- Middle leg of a three-phase core. Its flux divides left and right into a yoke at each end.
- The yokes' centre lines are 605 apart. Each yoke has a 90° V notch whose tip lies on its centre line and whose mouth is as wide as the yoke's sheets.
- Sheet widths in the yokes, counted over the stack: 140 for the middle 172, 130 out to 216, 120 to 240, 100 to 264, 80 to 292.
- From book to book the notches stand at -6, 0 and +6 mm from the limb's middle. Where the upper one is off to one side, the lower one is off to the other.
- 12.8 V a turn, 50 Hz; no-load loss up to 1.1 W/kg.
- The 220 kg upper yoke rests partly on it.
- Room air reaches 40 °C. One core a unit, 300 units a year.

The yokes' notches call for a limb with a point at each end. The two 45° flanks of a point let flux leave for either side with little travel across the grain, which is where grain-oriented steel loses most. A square butt end would force it across.

The sheets, 0.27 thick, are sheared from strip with the grain along the limb. Their widths match the yokes packet by packet, so every flank meets steel over its whole length, but for the 6 mm of shift. The net section is 362 cm², which gives 12.8 / (4.44 x 50 x 0.0362) = 1.6 T.

The points stand at -6, 0 or +6 mm from the middle in turn, so that each book bridges the joints of its neighbours. The lower point is always offset the opposite way to the upper. A sheet for -6 is therefore a +6 sheet turned over, and each width needs two shapes, not three.

Tip to tip every sheet is 605 long. The sides of the widest centred one are 465.

The model, in CadQuery:

```python
"""Centre limb."""

import cadquery as cq

PACKETS = ((172, 140), (216, 130), (240, 120), (264, 100), (292, 80))  # stack up to this step, width of its sheets
STACK = PACKETS[-1][0]
LOWER_YOKE_Z, UPPER_YOKE_Z = 125, 730  # centre lines
LIMB_L = UPPER_YOKE_Z - LOWER_YOKE_Z
STEP_LAPS = (-6, 0, 6)
BOOK = 2


def laminated(sheet):
    """Books stacked along x. sheet gives the corners of a book from half its width and its lap."""
    books = cq.Workplane("YZ")
    for k in range(STACK // BOOK):
        x = k * BOOK - STACK / 2
        width = max(width for stack, width in PACKETS if abs(x + BOOK / 2) < stack / 2)
        corners = sheet(width / 2, STEP_LAPS[k % len(STEP_LAPS)])
        books.add(cq.Workplane("YZ", origin=(x, 0, 0)).polyline(corners).close().extrude(BOOK))
    return books.combine()


def centre_limb_outline(half, lap):
    """Pointed at both ends; the points lie off the middle by the lap."""
    top = [(y, LIMB_L / 2 - abs(y - lap)) for y in (half, lap, -half)]
    return top + [(-y, -z) for y, z in top]


result = laminated(centre_limb_outline)
```
